- Seals a cable plate to the side of a painting robot's base, so that clean air inside stays above booth pressure (25 mbar at most).
- Plate: flat, 124 mm square with 5 mm corners. Datum is its centre.
- Base: flat machined face with an opening 84 mm wide, from 46 mm below to 42 mm above the datum, corners 14 mm.
- Four M6 screws on a 102 mm square. Round each lies a steel spacer, 10 mm across and 2 mm high, which sets the gap.
- Solvent vapour and paint mist, 10 to 40 °C; opened now and then for service.
- 300 a year.

With the gap fixed at 2 mm by the spacers, the seal only has to be soft and thicker than that. A 3 mm closed-cell FKM sponge is squeezed by a third, follows small unevenness and stands hydrocarbon solvents such as xylene. Ketones and esters, such as MEK and butyl acetate, swell it. Only its outer edge meets their vapour, so look at it whenever the plate is off, and replace it if it is swollen or soft. Solid rubber would need far more screw force for the same squeeze.

The outline follows the plate and the window follows the opening, so the sealing band is as wide as the faces allow, 16 to 20 mm along the sides. The four holes are 9.6 mm, slightly smaller than the spacers, so the sponge grips them and the set goes on as one piece.

It is cut from sheet by water jet. It must not be laser cut: burning FKM gives off hydrogen fluoride, which is toxic and corrosive. At 300 a year a cutting die is not needed, and a changed hole costs nothing.

The part in FreeCAD (millimetres):

```python
"""Entry gasket."""

import FreeCAD as App
import Part
from FreeCAD import Vector


def corners(width, height, about=(0, 0)):
    return [(about[0] + i * width / 2, about[1] + j * height / 2) for i, j in ((-1, -1), (1, -1), (1, 1), (-1, 1))]


def pad(x0, x1, y0, y1, r, thickness):
    """A plate on the XY plane with its upright edges rounded."""
    box = Part.makeBox(x1 - x0, y1 - y0, thickness, Vector(x0, y0, 0))
    upright = [e for e in box.Edges if e.BoundBox.ZLength > thickness / 2]
    return box.makeFillet(r, upright)


def flat_piece(outline, thickness, screws, d, window):
    piece = pad(*outline, thickness)
    holes = [Part.makeCylinder(d / 2, thickness, Vector(x, y, 0)) for x, y in screws]
    return piece.cut([pad(*window, thickness)] + holes)


ENTRY_SIZE = 124
ENTRY_WINDOW = (-42, 42, -46, 42, 14)  # x0, x1, y0, y1, corner radius
GASKET = 3
GASKET_HOLE = 9.6
ENTRY_OUTLINE = (-ENTRY_SIZE / 2, ENTRY_SIZE / 2, -ENTRY_SIZE / 2, ENTRY_SIZE / 2, 5)
ENTRY_SCREWS = corners(102, 102)

result = flat_piece(ENTRY_OUTLINE, GASKET, ENTRY_SCREWS, GASKET_HOLE, ENTRY_WINDOW)
Part.show(result)
```
